- The lower half of a vertical thruster tunnel in a flooded hull. Water runs through it in both directions.
- Heights z count from the wing plane; the tunnel's axis is upright.
- Above: the thruster's mount, 214 mm in the bore. Its end is a spigot of 220 mm outside, from z −58 to −70, under a 226 mm shoulder.
- Below: a round 258 mm opening in the hull's skin. The skin's outer face slopes from about z −355 at the front of the opening to −435 at the back.
- A 10 mm hose leaves through the aft wall near z −210, sloping 32° downward.
- The mount takes the thrust, and depth puts no pressure across the wall.
- Yearly need: 5.

The lower end has to follow a sloping, curved skin and the upper end has to fit a round spigot. Printing in PA12 makes that shape in one piece, and five a year would not pay for a mould.

The bore stays at 214 mm, the mount's own, so the flow meets no step. The wall is 6 mm. A socket of 221.6 mm, 12 mm deep, goes over the spigot and gives a lap for glue. The spigot is printed in PA12 too, and printing holds such a diameter to about 0.3%, or 0.66 mm either way, so with a socket only 0.2 mm wider than the spigot the pair could come out 1.1 mm too tight. With 1.6 mm between them, 0.3 mm of play is left at worst, and the wall there is 2.2 mm; a gap-filling epoxy takes up the play, with the two bores held in line while it sets.

At the skin the wall thickens to a lip of 254 mm, flush with the hull and 2 mm clear of the opening all round. Its inner edge has a 12 mm radius, because water enters here when the thruster pushes the vehicle down. A 16 mm hole lets the hose out at its own slope.

The part in CadQuery (millimetres):

```python
"""Bow outlet."""

import math
import cadquery as cq

HULL_PROFILE = [(14, 8), (15, 255), (275, 325), (795, 715), (1365, 480), (2115, 440), (2585, 385), (2845, 130), (2845, 8)]  # Bezier poles: station, radius
NOSE_Z, HULL_TILT = -34, 1  # the hull's axis rises toward the tail
TUNNEL_XS, TUNNEL_R, TUNNEL_WALL, LIP_R, TUNNEL_POD_Z = (-450, -2290), 107, 6, 127, 70
ARM_Z = 212
ARM_SWEEP = 32
MOUNT_ZS, THROAT_LAP = (-44, 140), 12


def steps(a, b, n):
    return [a + (b - a) * k / n for k in range(n + 1)]


def meridian(inset):
    """Station and radius along the hull's profile, inset from the outside."""
    rows = []
    for t in steps(0, 1, 25):
        poles = [complex(*p) for p in HULL_PROFILE]
        while len(poles) > 2:
            poles = [a + (b - a) * t for a, b in zip(poles, poles[1:])]
        a, b = poles
        p = a + (b - a) * t - 1j * inset * (b - a) / abs(b - a)
        rows.append((p.real, p.imag))
    return rows


def hull(inset=0):
    rows = meridian(inset)
    if inset:
        edge = cq.Workplane("XZ").spline([(-s, r) for s, r in rows], parameters=steps(0, 1, 25))
    else:
        edge = cq.Workplane("XZ").bezier([(-s, r) for s, r in HULL_PROFILE])
    return (
        edge.lineTo(-rows[-1][0], 0)
        .lineTo(-rows[0][0], 0)
        .close()
        .revolve(360, (0, 0, 0), (1, 0, 0))
        .rotate((0, 0, 0), (0, 1, 0), HULL_TILT)
        .translate((0, 0, NOSE_Z))
    )


x = TUNNEL_XS[0]
z0 = TUNNEL_POD_Z - MOUNT_ZS[1] + THROAT_LAP


def is_mouth(e):
    p = e.positionAt(0.3)
    return e.geomType() != "LINE" and e.Center().z < z0 - 1 and math.hypot(p.x - x, p.y) < TUNNEL_R + 1


tube = (
    cq.Workplane("XY", origin=(x, 0, -600))
    .circle(LIP_R)
    .extrude(600 + z0)
    .intersect(hull())
    .cut(cq.Workplane("XY", origin=(x, 0, -900)).circle(TUNNEL_R).extrude(1800))
)
tube = tube.edges().filter(is_mouth).fillet(12)

# the lip follows the hull, and a thin wall rises from it
recess = (
    cq.Workplane("XY", origin=(x, 0, -600))
    .circle(LIP_R + 5)
    .circle(TUNNEL_R + TUNNEL_WALL)
    .extrude(600 + z0 + 1)
    .intersect(hull(20))
)
tube = tube.cut(recess)

throat = cq.Workplane("XY", origin=(x, 0, z0 - THROAT_LAP)).circle(TUNNEL_R + 3.8).extrude(THROAT_LAP)  # 1.6 wider than the mount's spigot, as both are printed
tube = tube.cut(throat)

# the pod's arm passes through the wall
c, s = math.cos(math.radians(ARM_SWEEP)), math.sin(math.radians(ARM_SWEEP))
arm_hole = (
    cq.Workplane(cq.Plane(origin=(x - 160 * c, 0, TUNNEL_POD_Z - ARM_Z - 160 * s), xDir=(0, 1, 0), normal=(c, 0, s)))
    .circle(16 / 2)
    .extrude(60)
)

result = tube.cut(arm_hole)
```
